The pin joins the eye of a counterbalance rod to the heel of a robot's cast aluminium link arm.

Interfaces, measured inward from the heel's outer face:
- near cheek 0 to 34 mm, gap 34 to 86 mm, far cheek 86 to 120 mm, both bored 40 H7
- the eye, 40 mm wide with a 40 mm plain bearing, sits in the middle of the gap
- the outer face is milled flat over 70 mm, 3 mm below the rough casting round it, and has three M6 threads, 12 mm deep, on a 54 mm circle

What it must do:
- carry 44 kN across its middle at every full swing
- let the eye turn through about 180° on it, while it never turns or creeps in the aluminium
- go in and come out by hand from the outer side, with the springs held back

Quantity: 1,500 a year.

Since a fitter must draw it by hand, the pin slides: 39.96 mm in 40 mm bores, 120 mm long, so that it fills both cheeks. A loose pin would turn with the eye and wear the soft aluminium. A head 68 mm across and 6 mm thick therefore rests on the milled face and takes three M6 screws. They stop both turning and creeping, and carry none of the rod's pull.

The pin slides in by hand, but a smooth head would give the fitter no sure hold to draw it out, as only 3 mm of it stands above the casting. So the head has an M10 thread in its middle, 20 mm deep, for a bolt or a puller; its hole ends 21 mm into the near cheek, where the pin bends little.

Taken as a beam between the middles of the cheeks, the pin sees 22 kN × (43 − 10) mm = 726 N m, or about 116 MPa. Each cheek feels 22,000 / (34 × 40) = 16 MPa, which cast aluminium bears.

42CrMo4 gives a good margin against that repeated bending and a hard enough track for the eye's bearing. Pin and head are turned from one bar. The head is painted; the shank stays bare.

CAD program (CadQuery, mm):

```python
"""Heel pin. Its inner end is at z = 0; the underside of its head, at z = 120, lies on the heel's outer face."""

import cadquery as cq

CLEARANCE = {6: 6.6}
LEAD_IN = 0.5
EASY = -0.04

TRUNNION = 40
PIN_HEAD, PIN_HEAD_T = 68, 6
HEEL_PIN = 120  # length under the head

TOP = HEEL_PIN + PIN_HEAD_T

# A turned body along z, with a lead-in on each edge
shank = (
    cq.Workplane("XY")
    .circle((TRUNNION + EASY) / 2)
    .extrude(HEEL_PIN)
    .faces("<Z")
    .chamfer(LEAD_IN)
)
head = (
    cq.Workplane("XY", origin=(0, 0, HEEL_PIN))
    .circle(PIN_HEAD / 2)
    .extrude(PIN_HEAD_T)
    .edges("%CIRCLE")
    .chamfer(LEAD_IN)
)

pin_holes = (
    cq.Workplane("XY", origin=(0, 0, TOP + 1))
    .polarArray(27, 0, 360, 3)
    .circle(CLEARANCE[6] / 2)
    .extrude(-(PIN_HEAD_T + 2))
)

# for a bolt or puller that draws the pin
# Threads are plain, at the major diameter.
d, depth, m, thread = 8.5, 24.5, 10, 20
tapping = (
    cq.Workplane("XZ", origin=(0, 0, TOP))
    .polyline([
        (0, 0.5),
        (0, -depth - 0.3 * d),
        (d / 2, -depth),
        (d / 2, -thread),
        (m / 2, -thread),
        (m / 2, 0.5),
    ])
    .close()
    .revolve(360, (0, 0), (0, 1))
)

result = shank.union(head).cut(pin_holes).cut(tapping)
```
